- Lifts the lever of a paper punch and so draws one punch out of the paper. Two per product, 400,000 a year.
- Datum: the lever's pivot axis, with the lever up.
- Sits on a 4.5 mm pivot pin, between bracket walls 14.2 mm apart.
- Below: the bracket's floor, 11.6 mm under the axis, free to bear on as far as 20 mm behind it.
- In front: the inside of the lever's nose, an upright flat 5.6 mm ahead of the axis, up to 13.9 mm above it. It turns 34 degrees with the lever, toward the rear at its top.
- The punch, 5.94 mm thick, passes through the floor 13 mm behind the axis, midway between the walls.
- Torque wanted: at least 300 N mm with the lever up and 650 N mm with it down.

The torque must act round a pin that is already there, so a torsion spring fits best. It is coiled from 1.8 mm hard spring wire and oiled.

The coil's mean diameter is 7.6 mm. Its 5.8 mm bore stays clear of the pin as it winds up. About 6.2 turns take 13.2 mm of the 14.2 mm between the walls. Coil and legs together act like 160 mm of wire, so the rate is 206,000 x 0.515 / 160 = 663 N mm per radian, or 11.6 per degree. Fitted with 30 degrees of preload, it gives 348 N mm with the lever up and 742 with it down.

The price is stress: 742 / 0.573 = 1,300 MPa in bending, before the coil's curvature adds about a fifth. That is close to the wire's limit.

The 22 mm lower leg leaves from the coil's end and passes 1.8 mm beside the punch. The 13 mm upper leg lies against the nose.

The part in CadQuery (millimetres):

```python
"""Return spring, drawn as fitted with the lever up: x points to the rear, y up. Wind it with the upper leg 30 degrees further forward, which gives the preload."""

from math import asin, cos, degrees, radians, sin

import cadquery as cq

SHEET, THICK_SHEET = 1.52, 1.9  # 16 gauge for base and lever, 14 gauge for the brackets
TABLE_Z = 15
PAPER_GAP = 3
PAD_Z = TABLE_Z + PAPER_GAP
PIVOT_Z = 31.5
LEVER_NOSE = 7.1
WIRE_D = 1.8
COIL_R = 3.8
COIL_PITCH = 1.85
COILS = 6
UPPER_LEG, LOWER_LEG = 13, 22


def leg(length, angle):
    return cq.Vector(length * cos(radians(angle)), length * sin(radians(angle)), 0)


def spring_path():
    """Lower leg, coil and upper leg about the z axis. The lower leg stands on the bracket's floor, the upper presses the lever's nose forward."""
    lean = cq.Vector(UPPER_LEG, COIL_R + WIRE_D / 2)
    upper = 90 + degrees(asin((LEVER_NOSE - SHEET) / lean.Length) - asin(lean.y / lean.Length))
    drop = PIVOT_Z - PAD_Z - THICK_SHEET
    reach = cq.Vector(LOWER_LEG, COIL_R + WIRE_D / 2)
    lower = -degrees(asin(drop / reach.Length) - asin(reach.y / reach.Length))
    turns = COILS + (180 + lower - upper) / 360
    height = turns * COIL_PITCH
    helix = cq.Wire.makeHelix(COIL_PITCH, height, COIL_R, center=cq.Vector(0, 0, -height / 2), lefthand=True)
    coil = helix.rotate(cq.Vector(0, 0, 0), cq.Vector(0, 0, 1), lower - 90).Edges()[0]
    start, end = coil.positionAt(0), coil.positionAt(1)
    foot, tip = start + leg(LOWER_LEG, lower), end + leg(UPPER_LEG, upper)
    return cq.Edge.makeLine(foot, start), coil, cq.Edge.makeLine(end, tip)


lower, coil, upper = spring_path()
spring = (
    cq.Workplane(cq.Plane(origin=lower.positionAt(0), xDir=(0, 0, 1), normal=lower.tangentAt(0)))
    .circle(WIRE_D / 2)
    .sweep(cq.Wire.assembleEdges([lower, coil, upper]), transition="transformed")
)

result = spring
```
